A touch probe on a rover's arm slides back 3 mm in this part when it meets a rock. Measure forward from the tool box's front face. The box wall is 4.5 mm thick, with an M8 x 0.75 thread. The probe's tip is at 104. Its rod is 5 mm thick down to -36.5, then 4 mm to -47.5, then a 3 mm tail, whose clip rests against the guide's rear end at -55. A spring, 5.2 mm across and 14 long, pushes on the 5 mm step from -50.5, where the 4 mm step must also stop the stroke. A light barrier in an M8 x 0.75 cap screws on over the last 5 mm. Beside the probe an infrared camera stands on the same front face, 25 mm across for its first 6 mm, with its axis 17.6 mm from the probe's. The probe must still slide when pushed 35 degrees off its axis, dry and in dust, and 5 N may hang at its tip. Four a year.

Jamming decides the layout. I use two dry polymer bushes as far apart as the part allows: 5 mm bore at the front, 3 mm at the tail, 58 mm between centres. A side force at the tip then loads them with 4.4 times its own size together, and at a friction of 0.16 the probe slides up to 55 degrees.

To win length, the front bush sits in a 9.5 mm flange that stands 7 mm out of the box. A flange of 10 mm would clear the infrared camera by only 0.09 mm, which ordinary tolerances can use up. At 9.5 mm the gap is 0.3 mm, and a wall of 1.26 mm is left round the bush. Between the bushes the bore is 5.4 mm, so the rod touches nothing else and the spring has room. A floor at -50.5 carries the spring and stops the stroke.

Behind the flange and its relief the outside is M8 x 0.75 to the rear end, for box and light barrier alike. It is turned from 6061. The thinnest place is the 7 mm relief behind the flange: 5 N at 104 mm gives 520 N mm on 21.8 mm³, or 24 MPa.

The model, in CadQuery:

```python
"""Probe guide. The probe touches only the bushes in its two ends."""

import cadquery as cq

PIN_GRIP = 0.02
LEAD_IN = 0.5
GUIDE_THREAD = (8, 0.75)
PROBE_D = 5
GUIDE_FLANGE = (9.5, 7)  # clears the infrared camera by 0.3
GUIDE_L = 55
GUIDE_FLOOR = 4.5
GUIDE_BORE = 5.4
GUIDE_RELIEF = (7, 1.5)
PROBE_TAIL = 3
PROBE_BUSH, TAIL_BUSH = (PROBE_D, 7, 5), (PROBE_TAIL, 4.5, 3)  # 58 apart: the probe slides until it is pushed 55 degrees off its axis

SPRING_SEAT = GUIDE_FLOOR - GUIDE_L

guide = (
    cq.Workplane("XY")
    .circle(GUIDE_FLANGE[0] / 2)
    .extrude(GUIDE_FLANGE[1])
    .faces("<Z")
    .workplane()
    .circle(GUIDE_RELIEF[0] / 2)
    .extrude(GUIDE_RELIEF[1])
    .faces("<Z")
    .workplane()
    .circle(GUIDE_THREAD[0] / 2)
    .extrude(GUIDE_L - GUIDE_RELIEF[1])
    .faces("<Z or >Z")
    .edges()
    .chamfer(LEAD_IN)
)

guide = (
    guide.faces(">Z")
    .workplane()
    .cboreHole(GUIDE_BORE, PROBE_BUSH[1] - PIN_GRIP, PROBE_BUSH[2], depth=GUIDE_FLANGE[1] - SPRING_SEAT)
    .faces("<Z")
    .workplane()
    .cboreHole(PROBE_TAIL + 0.2, TAIL_BUSH[1] - PIN_GRIP, TAIL_BUSH[2], depth=GUIDE_FLOOR)
)

for end in (">Z", "<Z"):
    guide = guide.faces(end).edges(cq.selectors.RadiusNthSelector(0)).chamfer(0.3)

result = guide
```
